A 5.5 inch display, 127 x 74 x 3.5 mm and 62 g, has to be held behind the visor of a robot's head, and this part holds it. With the middle of the display's back as datum, the head offers four screw bosses, 5.8 mm across with 2.3 mm pilots, whose tips lie 63.5 mm behind at x ±44 and z ±20; the display's lead leaves 8 mm below the middle. The head is open only from the front until the visor is bonded on, the use is indoors, and the yearly number is 20,000.

The display sits far in front of its bosses, so I make a shallow tray on four long legs, in one ABS moulding. Separate pillars would mean four more pieces to hold while screwing.

The tray's pocket is 127.4 x 74.4 mm, which leaves 0.2 mm a side. Its rim stands only 1.5 mm up the display's edge: enough to place it, while tape on the 2 mm floor holds it. A 56 x 44 mm window in the floor lets the lead through.

Each leg is hollow, with a 6.4 mm well that runs from the tray down to a 2 mm floor. Everything must go in from the front, so the screws drop down these wells and are tightened before the display covers them. The legs widen toward the tray by 0.5° a side, inside and out, so they release from the tool and are stiffest at their root.

CAD program (OpenSCAD, mm):

```openscad
// Display carrier. A tray for the display, on four hollow legs.
// The middle of the display's back lies at (0, 210.5, 232); the head's front is toward -y, and z points up

$fn = 96;
eps = 0.01;

THIN = 2.0;
DRAFT = 1.0;
LARGE_CLEAR = 3.2;
HEAD_Z = 232;
DISPLAY = [127, 74, 3.5];  // 5.5 inch, 122 x 68.5 active
DISPLAY_Y = 207;
CARRIER_SCREWS = [for (x = [-44, 44], z = [-20, 20]) [x, HEAD_Z + z]];
CARRIER_FOOT = 274;

w = DISPLAY[0];
h = DISPLAY[1];
t = DISPLAY[2];

// Drawn in x and z; heights count toward the head's front, -y.
module upright(y) {
    translate([0, y, 0]) rotate([90, 0, 0]) children();
}

// A rounded block around the head's middle; it narrows by the draft.
module pad(w, h, r, height, draft = 0) {
    translate([0, HEAD_Z, 0])
        hull()
            for (x = [-1, 1], y = [-1, 1])
                translate([x * (w / 2 - r), y * (h / 2 - r), 0])
                    cylinder(r1 = r, r2 = r - height * tan(draft), h = height);
}

// A round post; it narrows by the draft, or widens if that is negative.
module post(at, d, height, draft = 0) {
    translate(at)
        cylinder(r1 = d / 2, r2 = d / 2 - height * tan(draft), h = height);
}

module carrier_wells() {
    upright(CARRIER_FOOT - THIN)
        for (at = CARRIER_SCREWS)
            post(at, 6.4, CARRIER_FOOT - DISPLAY_Y, -0.5);
}

module carrier() {
    difference() {
        union() {
            // tray
            upright(DISPLAY_Y + t + THIN)
                pad(w + 3.2, h + 3.2, 3, THIN + 1.5, DRAFT);
            // legs
            upright(CARRIER_FOOT)
                for (at = CARRIER_SCREWS)
                    post(at, 9.6, CARRIER_FOOT - DISPLAY_Y - t - 1, -0.5);
        }
        // display recess
        upright(DISPLAY_Y + t)
            pad(w + 0.4, h + 0.4, 1.5, 3);
        // screw wells and holes
        carrier_wells();
        upright(CARRIER_FOOT + eps)
            for (at = CARRIER_SCREWS)
                post(at, LARGE_CLEAR, 3 + eps);
        // window in the tray's floor
        upright(DISPLAY_Y + t + THIN + eps)
            pad(56, 44, 4, THIN + 2 * eps);
    }
}

carrier();
```
